Measured from the pivot pin's centre, with "out" toward the operator.

- Job: a finger lever on a welding gun that starts a trial weld by pushing a pin into a switch.
- Pivot: 4 mm pin between bosses 9.3 mm apart, inside the housing.
- Way out: a window 9.6 mm wide and 3.2 mm high, centred 2.8 mm above the pivot.
- Housing surface outside: about 11 mm out at 17 mm below the pivot, 12 mm out at 28 mm below.
- Push pin: 3.04 mm spigot, held by the lever 13.1 mm out and 17.5 mm below the pivot, its axis rising outward by 8°.
- A spring round that pin pushes back with 7 N at rest and about 9 N with the lever pressed.
- Swing 3°, ended by a pad on the housing 28 mm below the pivot.
- Handled daily; 1,000 a year.

The lever has to leave the housing above its pivot, run down outside and still reach the push pin. One bent strip does all of this. It is 304 stainless, 2 mm thick and 9 mm wide, which passes the 3.2 × 9.6 mm window and fits between the bosses.

The inner end is curled through 270° to a 4.2 mm eye, so the strip makes its own hinge on the 4 mm pin. From there it runs out through the window, turns down and follows the housing for 31 mm. It stays about 2 to 3 mm off the surface, room for the 3° of swing.

Below that it bends outward in two steps to a tail 47 mm out from the pivot. Pressing the tail down needs about 7 × 19 / 47 = 2.8 N against the spring at first and 9 × 19 / 45 = 3.8 N at the end of the swing, where the tail is 45 mm out, plus the switch's own force.

The strip is laser-cut, then curled and bent. The push pin's 3 mm hole is reamed afterwards for the press fit, and tumbling rounds the edges for the finger.

The part in build123d (millimetres):

```python
"""Trigger lever, built nearly upside down from its tail.

The origin is at the tail's end, +X runs inward along the tail and +Z points down, 5 degrees off.
The pivot's centre lies at (51.0, 0, -39.4). LEVER_AT turns the lever to its place in the gun.
The places of pivot, push pin and switch count from the foot of the housing's axis: _X up, _Y out.
"""

import math
from build123d import *

TRIGGER_X = 66
TRIGGER_Y = 5
PLUNGER_OFF = 2.5
PLUNGER_TOP = 8.9
PUSH_X = TRIGGER_X - PLUNGER_OFF
PUSH_TIP_D = 1
PUSH_SEAT = 3
PIVOT_X = 82
PIVOT_Y = 8
LEVER_T = 2
LEVER_W = 9
LEVER_R = 2.1
LEVER_HEADING = 175
LEVER_PATH = [(13.5, -30), (18.5, -47), (31, 82), (8.5, 270)]  # straight and bend, from the tail to the curl
LEVER_MID = LEVER_R + LEVER_T / 2
LEVER_LEAN = math.radians(90 - LEVER_PATH[2][1])
LEVER_KNEE = PIVOT_Y + LEVER_PATH[3][0] + LEVER_R * math.tan(math.radians(LEVER_PATH[2][1] / 2))
PUSH_Y = TRIGGER_Y + PLUNGER_TOP + PUSH_TIP_D / 2 * math.sin(LEVER_LEAN)
PUSH_L = round((LEVER_KNEE - PUSH_Y) * math.cos(LEVER_LEAN) + (PIVOT_X + LEVER_R - PUSH_X) * math.sin(LEVER_LEAN), 2)


def lever_line():
    """The middle of the lever's strip, in the XZ plane, and the centre of its curl."""
    with BuildLine() as line:
        here, way = Vector(0, 0, LEVER_T / 2), Vector(1, 0, 0)
        for straight, bend in LEVER_PATH:
            start = here + way * straight
            Line(here, start)
            centre = start + way.rotate(Axis.Y, -math.copysign(90, bend)) * LEVER_MID
            middle, here = (centre + (start - centre).rotate(Axis.Y, -bend * share) for share in (0.5, 1))
            ThreePointArc(start, middle, here)
            way = way.rotate(Axis.Y, -bend)
    return line.wire(), centre


LEVER_AT = Pos(PIVOT_Y, 0, PIVOT_X) * Rot(0, -LEVER_HEADING, 0) * Pos(-lever_line()[1])
PUSH_AT = Pos(PUSH_Y, 0, PUSH_X) * Rot(0, LEVER_PATH[2][1], 0)
PUSH_HOLE = LEVER_AT.inverse() * PUSH_AT * Pos(0, 0, PUSH_L + LEVER_T)

with BuildPart() as lever:
    with BuildSketch(Plane.YZ):
        Rectangle(LEVER_W, LEVER_T, align=(Align.CENTER, Align.MIN))
    sweep(path=lever_line()[0])
    with Locations(PUSH_HOLE):
        Hole(PUSH_SEAT / 2, 2 * LEVER_T)

result = lever.part
```
